- Links a ram's rod to the sliding frame of a wheel dolly.
- Datum: axis of an upright steel bush on the frame, 28.6 mm across.
- The rod comes in level and square to the bush. Its shoulder lies 40 mm from the datum; its M12 thread reaches 17 mm further in.
- The frame runs with 1.6 mm of play and tilts a little under load. None of this may bend the rod: allow 3 mm to each side and 2 mm up and down.
- Room along the bush: from 10.2 mm below the rod's axis to 30.8 mm above it.
- Pull: 6 kN in use, 7.6 kN at worst.
- Greased, in the open, near the floor. Plate in inch sizes. 3,000 a year.

A plain round eye would drag the rod sideways with the frame. I make the eye a slot, 29 mm wide and 6 mm longer than that across the pull. It turns on the bush, shifts 3 mm to each side, and slides up and down, so the rod only pulls.

The thickness follows from the room below the rod: 10.2 less 2 mm of float leaves 8.2 mm, so plate of 15.9 mm just fits. The eye's 7 mm walls bear 7,600 / (2 × 7 × 15.9) = 34 MPa, plus bending. Bending is worst in the wall farthest from the rod, as the bush presses on its middle. Taken as a beam 42 mm long, held fast at both ends by the side walls, it sees 7,600 × 42 / 8 = 39,900 Nmm. Its section modulus is 15.9 × 7² / 6 = 130 mm³, so that makes 307 MPa. S355 yields at 355 MPa: the wall holds the worst pull, but with only about 15% in hand.

The neck is 24 mm wide and holds the M12 thread, tapped 20 mm deep from the end. Above and below the thread only 2 mm of steel remains. I accept that: the neck as a whole has about 270 mm², or 28 MPa, though the thin sides bear more.

S355 plate is laser-cut, drilled and tapped in a jig, then blackened, which leaves the slot's size alone.

The model, in OpenSCAD:

```openscad
/*
Rod connector. A slotted eye: it pivots and floats on its bush, so the rod only pulls.

The z axis is the bush's axis; z = 0 is the eye's underside, 7.9 below the rod's axis. The rod comes in from +y.
*/

$fn = 96;

ROD_THREAD = 12;
ROD_END = 17;
ROD_FRONT = 40;
CONNECTOR_W = 24;
CONNECTOR_H = 15.875;
EYE_WALL = 7;
SLOT_W = 29;
SIDE_FLOAT = 3;  // the eye floats 3 to each side, and 2 or more along its bush
TAP_DRILL = 10.2;
EYE_W = SLOT_W + 2 * EYE_WALL;
eps = 0.01;

module slot_2d(width) {
    hull()
        for (x = [-SIDE_FLOAT, SIDE_FLOAT])
            translate([x, 0]) circle(d = width);
}

module eye() {
    slot_2d(EYE_W);
}

module shank() {
    translate([-CONNECTOR_W / 2, 0]) square([CONNECTOR_W, ROD_FRONT]);
}

module slot() {
    slot_2d(SLOT_W);
}

// the threaded bore runs from the rod's end into the slot
module bore() {
    translate([0, ROD_FRONT + eps, CONNECTOR_H / 2])
        rotate([90, 0, 0]) {
            cylinder(d = TAP_DRILL, h = ROD_FRONT - SLOT_W / 2 + 2 + eps);
            cylinder(d = ROD_THREAD, h = ROD_END + 3 + eps);
        }
}

module connector() {
    difference() {
        linear_extrude(CONNECTOR_H)
            difference() {
                // fillets between the eye and the shank
                offset(r = -EYE_WALL) offset(delta = EYE_WALL) {
                    eye();
                    shank();
                }
                slot();
            }
        bore();
    }
}

connector();
```
